A cover closes the tail of a quadcopter behind its battery and carries the battery socket and both antennas. Positions are sideways, aft and up from the ground under the centre of the four motors: M3 threads at (±33, 98, 80); a kerb round the opening beneath, ±39.6 wide, from 79.4 to 107 aft, its top 88 up and the floor outside it 82 up, between side walls at ±42, each with a spout through it from 102 to 107; from there to the floor's end, 110 aft, a dam 83.6 up across each gutter; behind that floor the hull's open tail, whose rim is 80 up, narrows to ±33.3 and ends 129 aft; the battery's rear face 75 aft; an XT60 panel socket at (0, 101) with its mouth 99.5 up and M2.5 screws 25 mm apart; and SMA sockets at (±25.6, 120.8, 87.4), leaning 6.5° back and 3.5° out. The plug is pulled by hand after each flight, rain may fall on it, the cover comes off for service, and the yearly need is 150.

Rain and the hand on the plug shape this cover. Round the kerb its skirt ends 84 mm up and so laps it by 4 mm, with 2 mm left over the floor for water to run off to the spouts. Over the two dams behind the kerb it has no lap, only a gap of 0.4 mm, which can draw water in; a dab of silicone grease on each dam must fill it whenever the cover goes on. The top is curved and falls toward the tail.

The battery socket stands in a collar above that top. Water runs past it, and the whole plug is free to grip. The socket's screws clamp it to a land 6 mm thick under the collar, which spreads a pull on the plug into the 1.6 mm skin.

Each antenna has a 2 mm seat square to its own lean, with a 12 mm recess for the nut. A hexagon pocket underneath stops the socket from turning as the nut is tightened.

Collar, leaning seats and screw posts come out of one ABS print without tooling. It is printed on its rim, so the supports touch only the inside and the skirt's lower edge.

The part in CadQuery (millimetres):

```python
"""Radio bay."""

import math

import cadquery as cq

STOREY = 27  # height of the hull under this cover
KEEL = 53
SEAM = KEEL + STOREY
DECK = SEAM + STOREY
HALF_W, WALL, SKIN = 44, 2, 1.6
M25_CLEAR = 2.9
M3_COARSE = 3.6
M3_COUNTERBORE = 6.6
HULL_REAR = 112
TAIL_HALF = 33.3
TAIL_END = 129
HULL_CORNER = 6.5
TRAY_HALF = HALF_W - WALL
TRAY_REAR = 77
FRAME_END = HULL_REAR - 2
SKIRT = 84
DOME_EDGE = 2
BAY_TOP = [(TRAY_REAR - 1, 96), (104, 93.3), (TAIL_END + 1, 84)]  # y, z on its curved top
BAY_SCREWS, BAY_SEAT = [(side * 33, 98) for side in (1, -1)], 86
AERIAL_AT = (25.6, 120.8, 87.4)
AERIAL_LEAN = 6.5
AERIAL_SPLAY = 3.5
SMA_HOLE = 6.5
SMA_FLATS = 8
SMA_FLANGE = 1.6
SMA_RECESS, SMA_BOSS = 12, 14.4  # room for a nut driver
XT60_AT = (0, 101)
XT60 = (15.6, 8.1, 16)
XT60_SHEATH = (18, 10.6)
XT60_TOP, XT60_LAND, XT60_FLANGE, XT60_SPAN = 99.5, 97, (88, 91), 25
XT60_SCREWS = [(XT60_AT[0] + side * XT60_SPAN / 2, XT60_AT[1]) for side in (1, -1)]


def block(x, y, z, corner=0):
    """A box between the given limits, with its upright edges rounded."""
    size = abs(x[1] - x[0]), abs(y[1] - y[0]), abs(z[1] - z[0])
    body = cq.Workplane("XY").box(*size, centered=False).translate((min(x), min(y), min(z)))
    return body.edges("|Z").fillet(corner) if corner else body


def rounds(points, d, span, plane="XY"):
    """Bosses or holes at points of a plane, between two heights above it."""
    return (
        cq.Workplane(plane)
        .workplane(offset=min(span))
        .pushPoints(points)
        .circle(d / 2)
        .extrude(abs(span[1] - span[0]))
    )


def about(size, middle=0):
    return middle - size / 2, middle + size / 2


def both_sides(half):
    return half + [(-x, y) for x, y in reversed(half) if x]


def aerial_place(side):
    return cq.Plane(
        cq.Location((side * AERIAL_AT[0], *AERIAL_AT[1:]))
        * cq.Location((0, 0, 0), (1, 0, 0), -AERIAL_LEAN)
        * cq.Location((0, 0, 0), (0, 1, 0), side * AERIAL_SPLAY)
    )


def bay_skin(inset):
    half, front = TRAY_HALF - 0.3, TRAY_REAR + 0.3
    corners = both_sides([(half, front), (half, HULL_REAR - 3), (TAIL_HALF, HULL_REAR + 5), (TAIL_HALF, TAIL_END)])
    plan = cq.Face.makeFromWires(cq.Wire.makePolygon([(x, y, SEAM - inset) for x, y in corners], close=True))
    plan = plan.fillet2D(3, [v for v in plan.Vertices() if v.Y < front + 1])
    plan = plan.fillet2D(HULL_CORNER, [v for v in plan.Vertices() if v.Y > front + 5])
    outline = plan.outerWire()
    if inset:
        outline = outline.offset2D(-inset)[0]
    top = [(y, z - inset) for y, z in BAY_TOP]
    dome = (
        cq.Workplane("YZ")
        .moveTo(*top[0])
        .threePointArc(top[1], top[2])
        .lineTo(TAIL_END + 1, KEEL)
        .lineTo(TRAY_REAR - 1, KEEL)
        .close()
        .extrude(HALF_W, both=True)
    )
    skin = cq.Workplane(obj=outline).toPending().extrude(STOREY).intersect(dome)
    if not inset:
        skin = skin.edges().filter(lambda e: e.BoundingBox().zmin > SEAM + 1).fillet(DOME_EDGE)
    return skin


outside, inside = bay_skin(0), bay_skin(SKIN)
x, y = XT60_AT

room = inside.union(block(about(2 * HALF_W), (TRAY_REAR, FRAME_END + 0.3), (KEEL, SKIRT)))
room = room.cut(rounds(BAY_SCREWS, M3_COUNTERBORE + 3, (KEEL, DECK)))
for side in (1, -1):
    room = room.cut(rounds([(0, 0)], SMA_BOSS, (-WALL - SMA_FLANGE, 6), aerial_place(side)))

bay = outside.cut(room)
hex_radius = (SMA_FLATS / 2 + 0.2) / math.cos(math.radians(30))
hex_corners = [
    (hex_radius * math.cos(math.radians(a)), hex_radius * math.sin(math.radians(a))) for a in range(30, 390, 60)
]
for side in (1, -1):
    seat = aerial_place(side)
    # keeps the socket from turning
    flats = cq.Workplane(seat).workplane(offset=-WALL).polyline(hex_corners).close().extrude(-6)
    bay = (
        bay.union(rounds([(0, 0)], SMA_RECESS - 0.6, (-WALL, 0), seat))
        .cut(rounds([(0, 0)], SMA_RECESS, (0, 8), seat))
        .cut(rounds([(0, 0)], SMA_HOLE, (-WALL, 0), seat))
        .cut(flats)
    )

# the battery socket stands in a collar, so that the whole plug is free to grip and rain runs past it
bay = (
    bay.union(block(about(XT60_SPAN + 7, x), about(XT60_SHEATH[1] + 2, y), (XT60_FLANGE[1], XT60_LAND), corner=4))
    .union(block(about(XT60_SHEATH[0] + 1, x), about(XT60_SHEATH[1] + 1, y), (XT60_LAND, XT60_TOP - 0.3), corner=2))
    .cut(block(about(XT60[0] + 0.5, x), about(XT60[1] + 0.5, y), (SEAM, DECK), corner=1))
    .cut(rounds(XT60_SCREWS, M25_CLEAR, (SEAM, DECK)))
    .cut(rounds(BAY_SCREWS, M3_COARSE, (SEAM, BAY_SEAT)))
    .cut(rounds(BAY_SCREWS, M3_COUNTERBORE, (BAY_SEAT, DECK)))
)

result = bay
```
